A test pencil must stay at 45° ± 1° while its arm rises and falls. The arm is a parallelogram; this link is its upper side, 50 mm above a beam with pivots 143 mm apart.
- Pivots: 143 mm apart, within 0.1 mm of the beam's.
- Bearings: one bought 3 x 10 x 4 mm ball bearing at each pivot, in the middle of the link's thickness.
- Spacers: on the front of each bearing, 1.5 mm long, with a collar 6.6 mm across. They touch the inner ring, and must sit in place before the pins go in.
- Slots: the ends swing in slots 7 mm wide and 36 mm high, through a column 24 mm deep and a post 18 mm deep, with the pivots in the middle. They should not stick out.
- Swing: 3° down to 25° up. The stop screw lifts the arm to 22°, and a hand can lift it the rest.
- Load: drag of 9.8 N, 58 mm below the lower pivot, gives 9.8 x 58/50 = 11.4 N along the link.
- 300 a year; wiped with alcohol.

Accuracy matters here, not strength. An error of 0.1 mm in length tilts the pencil by 0.1/50 rad, or 0.11°. So both bearing seats are bored in one holding, in a flat bar milled from aluminium 6061-T6 and anodised. The 11.4 N shortens it by less than 0.001 mm.

The bar is 6.5 mm thick, which leaves 0.25 mm each side in the slots. Each seat is 5.25 mm deep from the rear face. This puts the 4 mm bearing in the middle, against a 1.25 mm shoulder. The seats are 9.99 mm, so the bearings press in.

A 7 mm hole through the shoulder clears the inner ring. It also holds the spacer's 6.6 mm collar with 0.2 mm all round, where the pin's tip can find it.

At 18 mm high, the bar has 4 mm of metal above and below each bearing. It ends 8 mm past each pivot, inside both slots, with 6 mm corner radii. Only at 25° up does a lower corner reach 9.1 mm past the pivot. It then stands 0.1 mm out of the post. It touches nothing there, but the ends should not stick out, so the link as drawn misses this need. The corner radii must grow to 7 mm. The corner then reaches only 8.8 mm, inside the post's 9 mm.

CAD program (build123d, mm):

```python
"""Link. Origin on the column's pivot."""

from build123d import *

BEARING_623 = (3, 10, 4)  # in the link
SEAT = 0.01  # the seats of pressed bearings are so much under size (N7)
LEAD_IN = 0.3  # chamfer at the mouth of a seat
ARM = 143
LINK_T, LINK_H, LINK_NOSE, LINK_R = 6.5, 18, 8, 6
PIVOT_RELIEF_D = 7  # in the link, clear of the inner ring
LINK_SEAT = (LINK_T + BEARING_623[2]) / 2  # brings the bearing to the link's middle
Y = Vector(0, 1, 0)
UNDER_PLANE = (Align.CENTER, Align.CENTER, Align.MAX)


def facing(at, way, across=None):
    """A place whose z axis points the given way, and its x axis across."""
    return Plane(at, x_dir=across, z_dir=way).location


def bore(d, depth):
    """A flat-bottomed or through hole under each current location."""
    Cylinder(d / 2, depth, align=UNDER_PLANE, mode=Mode.SUBTRACT)


def seat(d, depth):
    """A reamed or bored hole with a lead-in."""
    bore(d, depth)
    Cone(d / 2 - LEAD_IN, d / 2 + LEAD_IN, 2 * LEAD_IN, align=UNDER_PLANE, mode=Mode.SUBTRACT)


with BuildPart() as link:
    with BuildSketch(Plane.XZ), Locations((ARM / 2, 0)):
        RectangleRounded(ARM + 2 * LINK_NOSE, LINK_H, LINK_R)
    extrude(amount=LINK_T / 2, both=True)
    with Locations(*[facing((x, LINK_T / 2, 0), Y) for x in (0, ARM)]):
        seat(BEARING_623[1] - SEAT, LINK_SEAT)  # 623 bearings
        bore(PIVOT_RELIEF_D, LINK_T)

result = link.part
```
